- Connects the pan and roll motors of a camera gimbal, at a right angle.
- Datum: the pan rotor's lower face, on its vertical axis; mm.
- Pan rotor: four M3 threads, 4 deep, on a 24 circle at 45° to the arm; hollow shaft, bore 7.
- Roll motor: axis horizontal, 96 below the datum. Base 46 across, four M3 on a 34 circle, 8 mm cable way. It points back toward the pan axis.
- From the roll motor's seat to the camera's tilt axis is 104; that axis should lie within 10 of the pan axis. Tilted and rolled, the camera reaches up to 84 above the roll axis.
- A 2.6 mm cable runs from shaft to shaft, protected.
- A 5 mm stop pin stands 29 below the roll axis and takes about 10 N.
- 0.9 kg hangs from the roll motor, centred near the pan axis; landings reach 3 g.
- 150 a year, outdoors.

Stiffness, a square corner and a hidden cable set the shape: an L with a channel along its outer faces. It is milled from sawn 6061 angle, so there is no joint at the corner and little metal to remove.

The motor seat lies 97 from the pan axis, which puts the tilt axis 7 past it. The upper leg is 11 thick, so its underside is 85 above the roll axis and just clears the camera.

Both legs are 30 wide, with a channel 20 wide and 9 deep over a 2 mm floor. A 3 g landing bends them with about 2.5 N·m, or 10 MPa. Near the pan shaft the channel narrows to 10 to pass between the screws. Threads M2.5 in its walls take a cover, which makes the legs boxes.

At the roll motor a cup 41.6 across gives room for the screw heads. A small ear with a press hole holds the stop pin.

CAD program (CadQuery, mm):

```python
"""Pan arm."""

import math
import cadquery as cq

PITCH = {2.5: 0.45, 3: 0.5, 4: 0.7, 5: 0.8, 12: 1.5, 16: 1}
CLEAR = {2.5: 2.9, 3: 3.4, 4: 4.5, 5: 5.5, 6: 6.5, 12: 12.5, 16: 16.5}


def polar(radius, angles):
    return [(radius * math.cos(math.radians(a)), radius * math.sin(math.radians(a))) for a in angles]


DIAGONALS = (45, 135, 225, 315)
GIMBAL_D = 46
STATOR_HOLES = polar(17, DIAGONALS)
ROTOR_HOLES = polar(12, DIAGONALS)
WAY_D = 8
ARM_W = 30
PAN_ARM = (97, 96)
ARM_T, ARM_HUB_D, ARM_FILLET, ARM_CORNER = 11, 36, 10, 1.5
CHANNEL_W = 20
CHANNEL_FLOOR = 2
CHANNEL_FROM = 14
CHANNEL_R = 5
CUP_D = 41.6
ROTOR_SINK = 7.9
COVER_FROM = 25
COVER_EDGE = (5, 13, 28)
COVER_THREAD = 6
COVER_DRILL = 7.5
STOP_PIN = (5, 45)
STOP_PIN_R = 29
STOP_PRESS = 0.03
STOP_EAR = 6


def far_end(arm):
    """Where the next motor's base lies on an arm: z toward its rotor, x toward the bend."""
    return cq.Plane(origin=(arm[0], 0, -arm[1]), xDir=(0, 0, 1), normal=(-1, 0, 0))


def rotor_leg(arm):
    length = arm[0] + ARM_T
    return (
        cq.Workplane("XY")
        .circle(ARM_HUB_D / 2)
        .extrude(-ARM_T)
        .union(cq.Workplane("XY").rect(length, ARM_W, centered=(False, True)).extrude(-ARM_T))
        .edges("|Z")
        .filter(lambda e: 1 < e.Center().x < length - 1)
        .fillet(ARM_FILLET)
    )


def stator_leg(arm):
    """Its round end is drawn out to a round tip on the stop pin's circle."""
    end = far_end(arm)
    radius = GIMBAL_D / 2
    flank = math.degrees(math.acos((radius - STOP_EAR) / STOP_PIN_R))
    angles = (180 - flank, 180 + flank)
    a, b = polar(radius, angles)
    c, d = [(x - STOP_PIN_R, y) for x, y in polar(STOP_EAR, angles)]
    return (
        cq.Workplane(end)
        .moveTo(*a)
        .threePointArc((radius, 0), b)
        .lineTo(*d)
        .threePointArc((-STOP_PIN_R - STOP_EAR, 0), c)
        .close()
        .extrude(-ARM_T)
        .union(cq.Workplane(end).rect(arm[1], ARM_W, centered=(False, True)).extrude(-ARM_T))
        .edges("|X")
        .filter(lambda e: 1 < e.Center().z + arm[1] < arm[1] - 1)
        .fillet(ARM_FILLET)
    )


def rotor_channel(arm):
    """From the hollow shaft, between the rotor's screws, and out at the corner."""
    depth = ARM_T - CHANNEL_FLOOR
    slot = (
        cq.Workplane("XY")
        .center(CHANNEL_FROM, 0)
        .slot2D(2 * CHANNEL_FROM + 2 * CHANNEL_R, 2 * CHANNEL_R)
        .extrude(-depth)
    )
    return (
        cq.Workplane("XY")
        .center(CHANNEL_FROM, 0)
        .rect(arm[0] + ARM_T + 2 * CHANNEL_R - CHANNEL_FROM, CHANNEL_W, centered=(False, True))
        .extrude(-depth)
        .edges("|Z")
        .fillet(CHANNEL_R)
        .union(slot)
    )


def stator_channel(arm):
    """From the corner to a cup for the next motor's screws."""
    floor = cq.Workplane(far_end(arm)).workplane(offset=-CHANNEL_FLOOR)
    cup = floor.circle(CUP_D / 2).extrude(-ARM_T)
    return cup.union(
        cq.Workplane(floor.plane)
        .rect(arm[1] + 2 * CHANNEL_R, CHANNEL_W, centered=(False, True))
        .extrude(-ARM_T)
    )


def cover_holes(arm):
    """In the channel's two walls: on the rotor's leg, and on the stator's."""
    end, corner, motor = COVER_EDGE
    rows = ((COVER_FROM + end, arm[0] + ARM_T - corner), (motor, arm[1] - corner))
    return [[(x, s * (ARM_W + CHANNEL_W) / 4) for x in row for s in (1, -1)] for row in rows]


arm = PAN_ARM

part = rotor_leg(arm).union(stator_leg(arm))
part = part.faces(">Z").edges(">X").chamfer(ARM_CORNER)
part = part.cut(rotor_channel(arm)).cut(stator_channel(arm))

underside = cq.Plane(origin=(0, 0, -ARM_T), xDir=(1, 0, 0), normal=(0, 0, -1))
part = (
    part.copyWorkplane(cq.Workplane(underside))
    .pushPoints(ROTOR_HOLES)
    .cskHole(CLEAR[3], ROTOR_SINK, 90, depth=ARM_T)
)

part = (
    part.copyWorkplane(cq.Workplane(far_end(arm)))
    .pushPoints(STATOR_HOLES)
    .hole(CLEAR[3], ARM_T)
    .pushPoints([(0, 0)])
    .hole(WAY_D, ARM_T)
    .pushPoints([(-STOP_PIN_R, 0)])
    .hole(STOP_PIN[0] - STOP_PRESS, ARM_T)
)

# The cover's screws, on the arm's two outer faces
outside = cq.Plane(origin=(arm[0] + ARM_T, 0, -arm[1]), xDir=(0, 0, 1), normal=(1, 0, 0))
for face, holes in zip((cq.Plane.XY(), outside), cover_holes(arm)):
    part = (
        part.copyWorkplane(cq.Workplane(face))
        .pushPoints(holes)
        .hole(2.5, COVER_THREAD)
        .pushPoints(holes)
        .hole(2.5 - PITCH[2.5], COVER_DRILL)
    )

result = part
```
